- Carries samples in a vacuum drying oven and slides out level for loading.
- Samples need 260 x 250 mm clear, with 100 N spread load.
- Rails: channels on both sides, 297 mm between their uprights and 18 mm high inside. Lower legs reach in until 244 mm apart, upper lips until 282 mm apart. They run from 6 to 290 mm in front of the back wall, which stops the shelf.
- The door's glass is 305 mm from the back wall. The mouth is 300 mm wide and 24 mm high at each shelf.
- Heat comes from the steel walls by radiation, and through the rails. There is no air to spread it.
- Up to 250 °C. Solvent vapour, alcohol, and nothing that gives off gas.
- Two levels per oven: 2,000 a year.

Heat reaches the samples through the shelf itself, and much of it enters at the edges. Aluminium spreads it about eight times as well as stainless steel. I use 1.5 mm 5052-H32, laser cut and bent. It stays bare, so no coating can give off gas or be attacked.

The tray is 294 x 285 mm outside. That leaves 1.5 mm to each rail; at 250 °C it grows only about 0.5 mm more than the steel chamber. Inside the bends, 288 x 279 mm is flat, more than the samples need. The front edge stays about 20 mm from the glass.

All four edges turn up 16 mm. They stiffen the sheet and keep samples from sliding off, and the two at the sides run under the rails' lips with 2 mm of play.

Fully home, and taken as a plain strip, the floor sees 100 x 244 / 8 over 285 x 1.5² / 6, or 29 MPa. Strength when hot and partly drawn out is to be tested.

The model, in CadQuery:

```python
"""Shelf."""

import cadquery as cq

SHEET_T = 1.5
SHELF_W = 294
SHELF_D = 285
SHELF_H = 16


def folded(length, width, height, t):
    """Bent sheet, centred on the origin, with a flange up at each end in x; inside radius t."""
    inside = (
        cq.Workplane("XY", origin=(0, 0, t))
        .box(length - 2 * t, width, height - t, centered=(True, True, False))
        .edges("|Y and <Z")
        .fillet(t)
    )
    return (
        cq.Workplane("XY")
        .box(length, width, height, centered=(True, True, False))
        .edges("|Y and <Z")
        .fillet(2 * t)
        .cut(inside)
    )


side_flanges = folded(SHELF_W, SHELF_D - 6 * SHEET_T, SHELF_H, SHEET_T)
end_flanges = folded(SHELF_D, SHELF_W - 6 * SHEET_T, SHELF_H, SHEET_T).rotate((0, 0, 0), (0, 0, 1), 90)

result = side_flanges.union(end_flanges)
```
